This spindle carries a rover's whole arm and turns it about a vertical axis, one piece a year. From the lower bearing's bottom face, it runs in two 50 × 65 × 7 mm ball bearings lying at 0 to 7 and 51 to 58 mm, whose outer rings rest on housing shoulders between them; the arm's base plate sits at 66.3 mm, with a 30.2 mm centre hole and six M5 screws on a 64 mm circle that reach 7.3 mm below it, and a gear below centres by a 25 mm spigot 4 mm long, takes six M5 screws on a 38 mm circle, and presses on the lower inner ring. The stretched arm tilts it with 64 Nm and the drive twists it with up to 60 Nm.

With 64 Nm of tilt on bearing centres 51 mm apart, each bearing sees about 1.25 kN. The spindle itself is barely loaded: a 50 mm journal with a 25 mm bore bends at 64,000 / 11,500 = 5.6 MPa. Aluminium 6061-T6 is enough, turned from bar.

Its length does the fine work. The lower end stops 0.5 mm short of the bearing's face, so the gear's hub presses on the inner ring and not on the spindle. The gear's screws then draw the two inner rings together and take out the play. With nothing between those rings, the screws' whole pull would pass through the balls: at 4 Nm each, the six press with about 24 kN, on bearings rated below 7 kN at rest. Gripping the gear against 60 Nm takes 60 / (0.15 × 0.026) = 15 kN, so gentle tightening is no way out. So a steel spacer tube slides onto the journal ahead of the lower bearing and stands between the inner rings: 50.1 mm in the bore, 54 mm outside and 44 mm long, ground shorter until the play just goes with the screws at 4 Nm. It takes their pull at 24,000 / 319 = 75 MPa, and the gear grips to 0.15 × 24,000 × 0.026 = 94 Nm.

At the top, a 54 mm step 1 mm high touches only the upper inner ring and holds the 74 mm flange clear of the fixed outer ring. The flange is 7.3 mm thick, all of it thread for the M5 screws. At peak torque each carries 60 / (6 × 0.032) = 310 N. A 30 mm pilot, 3 mm high, centres the arm's plate.

The model, in CadQuery:

```python
"""Yaw spindle. Heights are from the ground; the lower bearing's bottom face lies at z = 378."""

import cadquery as cq

PITCH = {5: 0.8}  # ISO 261 coarse
BEARINGS = {6810: (50, 65, 7)}  # ISO 15: bore, outside, width
TURRET_Z = 444.3
SPINDLE_PCD = 64
YAW_LOW, YAW_HIGH = 378, 436  # outer faces of the two bearings
OUTPUT_PCD = 38

bore = BEARINGS[6810][0] + 0.01  # k5; a steel spacer tube, 50.1 x 54 x 44, ground to fit, goes on between the inner rings
start = YAW_LOW + 0.5
top = TURRET_Z + 3
edge = 0.4  # outer corners get a lead-in chamfer

# Half of the turned section: (radius, z)
half_section = [
    (25 / 2 + edge, start),
    (bore / 2 - edge, start),
    (bore / 2, start + edge),
    (bore / 2, YAW_HIGH),
    (54 / 2 - edge, YAW_HIGH),
    (54 / 2, YAW_HIGH + edge),
    (54 / 2, YAW_HIGH + 1),
    (74 / 2 - edge, YAW_HIGH + 1),
    (74 / 2, YAW_HIGH + 1 + edge),
    (74 / 2, TURRET_Z - edge),
    (74 / 2 - edge, TURRET_Z),
    (30 / 2, TURRET_Z),
    (30 / 2, top - edge),
    (30 / 2 - edge, top),
    (25 / 2 + edge, top),
    (25 / 2, top - edge),
    (25 / 2, start + edge),
]

spindle = cq.Workplane("XZ").polyline(half_section).close().revolve(360, (0, 0, 0), (0, 1, 0))

# Clearance holes through the flange
spindle = spindle.cut(
    cq.Workplane("XY", origin=(0, 0, TURRET_Z))
    .polarArray(SPINDLE_PCD / 2, 30, 360, 6)
    .circle(5 / 2)
    .extrude(-(TURRET_Z - YAW_HIGH - 1))
)

# Blind threads from below, with three pitches of tap drill past them
for d, depth in [(5, 11), (round(5 - PITCH[5], 1), 11 + 3 * PITCH[5])]:
    spindle = spindle.cut(
        cq.Workplane("XY", origin=(0, 0, start))
        .polarArray(OUTPUT_PCD / 2, 0, 360, 6)
        .circle(d / 2)
        .extrude(depth)
    )

result = spindle
```
